- Fixed part of a drone's outrunner motor: carries windings and bearings on the roof of a controller box.
- Datum: roof surface, z = 0, on the motor's axis.
- Four M4 screws come up through the 2.5 mm roof on a 32 mm circle, 8 mm long.
- Stator: bore 25 mm, from z 5.5 to 20.5; its coils hang down to z 3.5.
- Two bearings 8 x 19 x 6 mm, at z 3 to 9 and 14.5 to 20.5. The shaft's lift enters at the lower one, from below.
- The spinning bell's lower edge, 64 to 75 mm across, is at z 3.
- Three leads pass a 20 x 8 mm slot centred 25 mm off the axis.
- Two screw holes in the roof, 16 mm off the axis and square to the slot's direction, must be covered.
- The box is 48 mm wide.
- Lift 41 N, peak 102 N; torque up to 3 N m. Rain.
- 12,000 a year.

Both bearing seats and the stator's seat must run true to each other, so this is a turned part. 6061 also leads heat from the windings down into the box.

A 25 mm sleeve carries the stator, 0.04 mm under its bore for adhesive. Inside are two 19 mm bearing seats, with a 16 mm bore between them. The shoulder above the lower bearing takes the propeller's lift directly, without glue or a ring.

The foot is a 40 mm boss, 5.5 mm high. The M4 screws pass 2.5 mm of roof and so fill its whole thread depth. The boss also covers the two screw holes in the roof.

Around it lies a 75 mm flange, 2.5 mm thick, 0.5 mm below the spinning bell, a gap that keeps coarse dirt out at the rim. A slot passes the leads. Seven 12 mm holes lighten the flange, and those that overhang the box's sides let air and water through. They let dirt in too, as they stand open by up to 9.6 mm, so the motor must be blown out after dusty work.

The model, in CadQuery:

```python
"""Motor base. The roof's surface, z = 0 in the brief, is at z = 42 here."""

import math
import cadquery as cq

CASE_TOP = 42
PHASE_X = -25
PHASE_SLOT = (20, 8)
MOTOR_D, MOTOR_FLANGE, MOTOR_BOSS_D, MOTOR_PCD = 75, 2.5, 40, 32
MOTOR_VENTS, MOTOR_VENT_R, MOTOR_VENT_D = (-120, -80, -40, 0, 40, 80, 120), 28, 12
STATOR_H = 15
STATOR_BORE = 25
STATOR_Z = 47.5
BEARING_D = 19
BEARING_W = 6
BEARING_Z = (45, 56.5)


def spun(point, degrees):
    """A point turned about z."""
    c, s = math.cos(math.radians(degrees)), math.sin(math.radians(degrees))
    return (point[0] * c - point[1] * s, point[0] * s + point[1] * c)


def level(z):
    return cq.Workplane("XY", origin=(0, 0, z))


def turned(profile):
    """Revolves a profile of (diameter, height) about z."""
    points = [(d / 2, h) for d, h in profile]
    return cq.Workplane("XZ").polyline(points).close().revolve(360, (0, 0, 0), (0, 1, 0))


STATOR_TOP = STATOR_Z + STATOR_H
BASE_OUTSIDE = [(STATOR_BORE - 1.04, STATOR_TOP), (STATOR_BORE - 0.04, STATOR_TOP - 0.5), (STATOR_BORE - 0.04, STATOR_Z), (MOTOR_BOSS_D, STATOR_Z),
                (MOTOR_BOSS_D, CASE_TOP + MOTOR_FLANGE), (MOTOR_D, CASE_TOP + MOTOR_FLANGE), (MOTOR_D, CASE_TOP)]
BEARING_SEAT = BEARING_D - 0.015  # N7
BASE_LOWER_BORE = [(BEARING_SEAT + 1, CASE_TOP), (BEARING_SEAT, CASE_TOP + 0.5), (BEARING_SEAT, BEARING_Z[0] + BEARING_W), (16, BEARING_Z[0] + BEARING_W)]
BASE_UPPER_BORE = [(BEARING_SEAT + 0.8, STATOR_TOP), (BEARING_SEAT, STATOR_TOP - 0.4), (BEARING_SEAT, BEARING_Z[1]), (16, BEARING_Z[1])]

base = turned(BASE_OUTSIDE + BASE_LOWER_BORE + BASE_UPPER_BORE[::-1])  # seats for 698 bearings

bolt_holes = (
    level(CASE_TOP)
    .polarArray(MOTOR_PCD / 2, 45, 360, 4)
    .circle(4 / 2)
    .extrude(STATOR_Z - CASE_TOP)
)
flange_openings = (
    level(CASE_TOP)
    .pushPoints([spun((MOTOR_VENT_R, 0), angle) for angle in MOTOR_VENTS])
    .circle(MOTOR_VENT_D / 2)
    .pushPoints([(PHASE_X, 0)])
    .slot2D(*PHASE_SLOT, angle=90)
    .extrude(MOTOR_FLANGE)
)

result = base.cut(bolt_holes).cut(flange_openings)
```
